- Closes each end of a covered linear axis, carries its end buffer and, at one end, takes the belt's tension screw. Needed: 100 a year, two per machine.
- Datum: the axis' centreline, on the deck, at the block's inner face.
- A hood wall stands 10 mm behind this face.
- Deck: blind M3 threads 38 mm to each side, 4 mm behind the face.
- A flat cover lies 27 mm above the deck and ties both blocks together; its M3 screws are 51 mm to each side, 3.5 mm behind the face.
- Upright guards close the sides, their inner faces 64 mm from the centreline, with M3 screws 7 and 20 mm up, 3.5 mm behind the face.
- Buffer: M4 stud, 45 mm to one side and 18 mm up. It is struck with up to 450 N.
- Tension screw: M4, on the centreline, 9.5 mm up, pulling inward with up to 260 N.

With 10 mm to the hood wall, the block can be only a bar: 6061, 8 mm thick, 128 mm wide and 27 mm high. It is milled lying, then drilled standing.

The buffer's blow tips so thin a bar: with 4 mm of lever, the two deck screws alone would see 450 x 18 / 4 = 2000 N. The cover on its top face halves this: it hands about 450 x 18 / 27 / 2 = 150 N to the other block, which tips on the same lever, so each block's two deck screws see about 1000 N. With the belt's pull at the other end it is (450 x 18 + 260 x 9.5) / (2 x 4) = 1320 N. Even a single stainless M3 screw (A2-70) yields only at 450 MPa x 5.03 mm2 = 2260 N, so the screws hold; the guards, screwed on at two heights, help them. The buffer's thread goes right through the 8 mm.

The deck screws are sunk 12 mm from above, which leaves the top flat for the cover. The tension screw's head is sunk 4.2 mm, because only 2 mm remain to the hood wall; 3.8 mm of metal stay under it.

Both blocks have the tension hole and the threads for both guards, so one piece fits either end.

The part in OpenSCAD (millimetres):

```openscad
// Y end block. x runs outward along the axis from the middle of its travel, so the brief's datum lies at x = 168; y runs across, z up from the deck.

$fn = 96;
eps = 0.01;

// M3 and M4 screws
M3_PITCH = 0.5;
M3_CLEARANCE = 3.4;
M4_CLEARANCE = 4.5;
M3_COUNTERBORE = 6;
M4_COUNTERBORE = 7.5;

BELT_Z = 9.5;

Y_END = 168;
Y_END_T = 8;
Y_COVER_W = 134;
Y_COVER_Z = 27;
Y_COVER_T = 3;
Y_COVER_SCREW_LENGTH = 8;

// Along z, from zs[0] to zs[1]
module bore(d, zs) {
    translate([0, 0, zs[0]])
        cylinder(d = d, h = zs[1] - zs[0]);
}

// The seat lies under the head at z = 0; grip is what is clamped, sink the counterbore's depth.
module clear(clearance, counterbore, grip, sink) {
    bore(clearance, [-grip - eps, eps]);
    bore(counterbore, [0, sink + eps]);
}

// The mouth lies at z = 0
module blind_thread(m, pitch, depth) {
    bore(m, [-depth, eps]);
    bore(m - pitch, [-depth - 1.6 * pitch, eps]);
}

module cover_thread() {
    blind_thread(3, M3_PITCH, Y_COVER_SCREW_LENGTH - Y_COVER_T + 1.6 * M3_PITCH);
}

difference() {
    translate([Y_END, -(Y_COVER_W / 2 - Y_COVER_T), 0])
        cube([Y_END_T, Y_COVER_W - 2 * Y_COVER_T, Y_COVER_Z]);

    // End screws, down into the deck
    for (y = [-38, 38])
        translate([Y_END + Y_END_T / 2, y, Y_COVER_Z - 12])
            clear(M3_CLEARANCE, M3_COUNTERBORE, grip = 15, sink = 12);

    // Draws the fork against the belt, to 70 N a strand, of which the rated 60 N leave 13; a thin nut locks it on the wall.
    translate([Y_END + 3.8, 0, BELT_Z])
        rotate([0, 90, 0])
            clear(M4_CLEARANCE, M4_COUNTERBORE, grip = 3.8, sink = Y_END_T - 3.8);

    // Cover screws
    for (y = [-51, 51])
        translate([Y_END + Y_END_T / 2 - 0.5, y, Y_COVER_Z])
            cover_thread();

    // Guard screws, in both ends
    for (side = [-1, 1], z = [7, 20])
        translate([Y_END + Y_END_T / 2 - 0.5, side * (Y_COVER_W / 2 - Y_COVER_T), z])
            rotate([-90 * side, 0, 0])
                cover_thread();

    // Buffer
    translate([Y_END, 45, 18])
        rotate([0, 90, 0])
            bore(4, [-eps, Y_END_T + eps]);
}
```
